Four of these help to carry a pair of conveyor beds on a frame's cross rails, one under the left end of each bed side as seen from outside, with up to 0.4 kN each; 80 a year. Measured from the bed's middle and the rails' top, the bed's side has M6 threads at 520 and 690 mm, 47 mm up, and a bearing plate hangs down to 43 mm from 740 mm outward. The 90 mm wide rail is centred at 775 mm at one end of the bed and at 885 mm at the other, with an M6 bolt coming up through its middle, 23 mm in under the bed from the side's outer face; the place is wet.

An upright to screw to the bed and a foot to stand on the rail make an angle, so this is 5 mm S235, laser cut, folded once and zinc plated.

One piece should suit both ends of the bed. The foot therefore runs from 480 to 900 mm and has two clinch nut holes, at 775 and 885 mm; each skid uses one. Clinch nuts are needed because the bolt comes from below and nobody can reach a spanner under the bed.

The upright is 60 mm high at the bed's screws. From 730 mm outward it drops to 39 mm and passes 4 mm under the bearing plate. That step is the weak section: 0.4 kN × 155 mm on about 1,900 mm³ gives 33 MPa.

The foot is 45 mm wide and turns inward, under the bed.

CAD program (CadQuery, mm):

```python
"""Left skid."""

import cadquery as cq

DEPTH = 1750
TUBE = 90
DECK = 725  # top of the lower rails
LEG_Y = (DEPTH - TUBE) / 2
CONVEYOR_Y = 55
ROLLER_Z = 808
ROLLER_D = 80
BED_X = 323
SKID_T, SKID_W, SKID_FROM, SKID_TO, SKID_STEP, SKID_TOP = 5, 45, 480, 900, 730, -23
SKID_FIX_Y, SKID_FIX_Z, SKID_BOLT_X = (520, 690), -36, 300
BOTH = (-1, 1)
CLEARANCE = {3: 3.4, 4: 4.5, 5: 5.5, 6: 6.6, 8: 9, 12: 13}
CLINCH_HOLE = {3: 4.2, 4: 5.4, 5: 6.4, 6: 8.7}
EDGE_BREAK = 0.3  # on the cut edges of pieces that are too long to tumble: by hand after saw and laser, in the program on the lathe


def rims(sheet, t):
    """The cut edges round both faces of a folded sheet."""

    def on_rim(edge):
        c = edge.Center()
        across = abs(c.x + t / 2) < 0.1 or abs(c.z - t / 2) < 0.1
        bend_line = abs(edge.Length() - (SKID_TO - SKID_FROM)) < 0.1 and c.x > -SKID_W + 1
        return not across and not bend_line

    return sheet.edges().filter(on_rim)


top, low = ROLLER_Z - DECK + SKID_TOP, ROLLER_Z - DECK - ROLLER_D / 2 - 4
bend = 2 * SKID_T  # outside radius

# The skid's origin lies under the outside of its upright, level with the conveyor's middle.
foot = (
    cq.Workplane("XZ", origin=(0, -SKID_FROM, 0))
    .moveTo(0, top)
    .lineTo(0, bend)
    .tangentArcPoint((-bend, 0), relative=False)
    .lineTo(-SKID_W, 0)
    .lineTo(-SKID_W, SKID_T)
    .lineTo(-bend, SKID_T)
    .tangentArcPoint((-SKID_T, bend), relative=False)
    .lineTo(-SKID_T, top)
    .close()
    .extrude(SKID_TO - SKID_FROM)
)
step = cq.Workplane(origin=(-SKID_W, -SKID_TO, low)).box(SKID_W, SKID_TO - SKID_STEP, top - low, centered=False)
foot = foot.cut(step)
foot = foot.edges("|X").filter(lambda e: e.Center().z > bend).fillet(8)
foot = rims(foot, SKID_T).chamfer(EDGE_BREAK)

# Clearance holes in the upright
foot = (
    foot.copyWorkplane(cq.Workplane("YZ"))
    .pushPoints([(-y, ROLLER_Z - DECK + SKID_FIX_Z) for y in SKID_FIX_Y])
    .hole(CLEARANCE[6], SKID_T)
)

# Holes for self-clinching nuts in the foot
foot = (
    foot.copyWorkplane(cq.Workplane("XY", origin=(0, 0, SKID_T)))
    .pushPoints([(SKID_BOLT_X - BED_X - SKID_T, -(LEG_Y + a * CONVEYOR_Y)) for a in BOTH])
    .hole(CLINCH_HOLE[6], SKID_T)
)

result = foot
```
